The gearbox of our engine stand needs a flat, threaded seat on the back of the post. The post is 50.8 mm wide. Heights are from the spindle's axis, which runs through an 82.55 mm round sleeve welded on top of the post with a fillet weld underneath. The gearbox's front face stands 9.53 mm behind the post's rear face. It has 9 mm holes for M8 screws, 41 mm to each side of the middle, at 44.6 and 86.6 mm below the axis; the screws reach about 11.7 mm past that face. The gearbox is 127 mm wide and ends 115 mm below the axis; stay within its outline. Engine torque of 147 N m tries to swing the gearbox round the spindle, which puts about 2.2 kN sideways on the four screws together. One per stand, 1,000 a year.

The 9.53 mm gap is a stock plate thickness, so this is one laser-cut piece of S355, welded to the post. It also gives the M8 screws more than one diameter of thread.

It measures 102 x 72 mm, centred 70 mm below the axis, which leaves 10 mm from the outer screws to the side edges. The screws stand outside the post's width, so they can be tapped right through and their tips run free beside it.

The upper edge would run into the sleeve's weld, so it is cut to an arc of 51.3 mm radius, 10 mm clear of the sleeve. The upper holes keep 5.3 mm of metal to that arc. The holes are drilled small and tapped after welding, and the threads and seat are masked for powder coat.

CAD program (CadQuery, mm):

```python
"""Housing pad."""

from math import asin, cos, degrees, pi, radians
import cadquery as cq

PLATE_10 = 9.53
SLEEVE_D = 82.55
MODULE = 2
TEETH = 50
WORM_D = 31
LEAD_ANGLE = degrees(asin(MODULE / WORM_D))
LEAD = pi * MODULE / cos(radians(LEAD_ANGLE))
WHEEL_D = TEETH * LEAD / pi
CENTRES = (WHEEL_D + WORM_D) / 2
BOX_PAD, BOX_PAD_DROP, WELD_ROOM = (102, 72), 70, 10
BOX_SCREWS = [(x, y - CENTRES) for x in (-82 / 2, 82 / 2) for y in (-42 / 2, 42 / 2)]  # a driver passes wheel and worm

pad = (
    cq.Workplane("XY")
    .moveTo(0, -BOX_PAD_DROP)
    .rect(*BOX_PAD)
    .extrude(PLATE_10)
    .edges("|Z")
    .fillet(4)
    .faces(">Z")
    .workplane(origin=(0, 0, 0))
    .circle(SLEEVE_D / 2 + WELD_ROOM)  # clears the fillet weld under the sleeve
    .cutThruAll()
    .pushPoints(BOX_SCREWS)
    .hole(8)  # M8
)

result = pad
```
